Design the link between a geared motor and the disc that hangs below it with four mirror modules, about 0.5 kg together by estimate, in the dark mirror box of a plate reader. The gearbox shaft points down: under a 12 mm shoulder it is 8 mm thick for 14 mm, with a flat 0.5 mm deep that starts 2 mm below the shoulder, and its end is tapped M4. The disc's top face lies 49 mm below that shoulder; the disc is 8 mm thick, has an 8.02 mm centre hole and two 3.4 mm holes 7 mm to each side of it, must run square to the shaft, and the link passes through a 25 mm hole in a fixed plate; 200 a year.

A disc that hangs 49 mm down shows every error of squareness at the mirrors, so the shaft's shoulder does the aligning. The spindle is turned from 6061-T6 bar.

Its top bore is 8.03 mm for the 8 mm shaft and 15 mm deep, 1 mm more than the shaft needs, so the top face meets the shoulder first. A long M4 screw through the 4.5 mm hole along the axis draws it up there. An M3 set screw, 8 mm below the top, bears on the flat and stops it from turning.

At the bottom a 7.98 mm spigot centres the disc. It is only 4 mm long: the other half of the disc's 8 mm hole takes the draw screw's head. Two M3 threads hold the disc.

The 21 mm body leaves 2 mm of metal outside those threads and 2 mm all round in the fixed plate's hole. It is anodised black because it stands among the mirrors.

The part in FreeCAD (millimetres):

```python
"""Spindle. Z points up from the disc's top face; the shaft's shoulder is at z = 49."""

import FreeCAD as App
import Part
from FreeCAD import Vector

UP = Vector(0, 0, 1)
DOWN = Vector(0, 0, -1)
BACK = Vector(0, 1, 0)
SIDES = (-1, 1)
PITCH = {2: 0.4, 3: 0.5, 4: 0.7, 5: 0.8, 8: 1}
CLEAR, TIGHT = {3: 3.4, 4: 4.5, 5: 5.5}, 0.02  # clearance holes for screws; the spigot is turned TIGHT under size


def grid(x, y, dx, dy):
    """The points dx and dy to each side of (x, y)."""
    return sorted({(x + i * dx, y + j * dy) for i in SIDES for j in SIDES})


PLATE = 8
BED_Z = 340
BED_T = 18
LID_T = 6
LID_TOP = BED_Z + BED_T + LID_T
SPIGOT = 8
DISC_Z = 299


def holes(shape, places, way, d, depth):
    """Cut holes from each place into its face, which looks along way."""
    for place in places:
        shape = shape.cut(Part.makeCylinder(d / 2, depth, place, way * -1))
    return shape


def taps(shape, places, way, size, depth):
    """Blind threads, drilled three pitches deeper."""
    shape = holes(shape, places, way, size, depth)
    return holes(shape, places, way, size - PITCH[size], depth + 3 * PITCH[size])


def turned(points):
    """A solid turned about Z from corners (radius, z)."""
    corners = [Vector(x, 0, z) for x, z in points]
    profile = Part.Face(Part.makePolygon(corners + corners[:1]))
    return profile.revolve(Vector(0, 0, 0), UP, 360)


high, r = LID_TOP - LID_T - 2 - DISC_Z - PLATE, (SPIGOT - TIGHT) / 2
top = [Vector(0, 0, high)]

# a screw along its axis draws it against the shoulder of the gearbox's shaft
spindle = turned([(0, -4), (r - 0.3, -4), (r, -3.7), (r, 0), (10.5, 0), (10.5, high - 0.5), (10, high), (0, high)])
spindle = holes(spindle, top, UP, 8.03, 15)
spindle = holes(spindle, top, UP, 7.7, 18)
spindle = holes(spindle, top, UP, CLEAR[4], high + 4)
# starts 1 mm outside the round side and ends on the axis
spindle = holes(spindle, [Vector(0, 10.5 + 1, high - 8)], BACK, 3, 10.5 + 1)
spindle = taps(spindle, [Vector(x, y, 0) for x, y in grid(0, 0, 7, 0)], DOWN, 3, 9)

result = spindle.removeSplitter()
Part.show(result)
```
